A cart's driven axle is a round steel tube, 60 across, clamped up against two flat seat plates by a pair of U-bolts at each. Something must give the tube a flat to bear on and stop it from turning in the clamps. From the tube's axis, the plate's underside is 45 up. The 12 mm U-bolts' legs stand 44 to each side along the tube and 36.5 to each side across it. A 12 hole in the plate, midway between them, takes a locating pin. At each place the tube pushes up with 6 kN, and the motor's reaction twists it with up to 420 N m. The axle is unbolted for repair. Yearly, 120 are wanted.

Twist decides this one. A flat 50 wide can only tip about its edge, 25 from the middle. With 10 kN in each of the four bolt legs that takes 1,000 N m, against the 420 there is.

A block 50 x 50 stands clear of the legs, which leave 76 along the tube and 61 across. I saw it from S355 flat bar and mill a saddle of 30 radius to fit the tube. Its sides reach down to 18 above the axis, so they wrap some 53 degrees each way and the block lines itself up along the tube. It can still turn round the tube, so a jig holds its flat at the right angle for welding: both pads' flats must lie in one plane to meet their plates. Over the tube's crown 15 mm remains.

A 10 mm hole is reamed through the middle for a pressed pin. It stands up loosely in the plate's 12 hole, so the axle finds its place before the nuts go on.

CAD program (CadQuery, mm):

```python
"""Axle pad."""

import cadquery as cq

AXLE_Z = 200
SEAT_Z = 245
TUBE_D = 60
PAD_L, PAD_W, PAD_DOWEL = 50, 50, 10

PAD_TOP, PAD_FOOT = SEAT_Z - AXLE_Z, 18

tube = cq.Workplane("XY").circle(TUBE_D / 2).extrude(PAD_L / 2, both=True)

pad = (  # Y is up from the tube's axis
    cq.Workplane("XY")
    .center(0, (PAD_TOP + PAD_FOOT) / 2)
    .rect(PAD_W, PAD_TOP - PAD_FOOT)
    .extrude(PAD_L / 2, both=True)
    .cut(tube)
    .faces(">Y")
    .workplane(origin=(0, PAD_TOP, 0))
    .hole(PAD_DOWEL, PAD_TOP)
)

result = pad
```
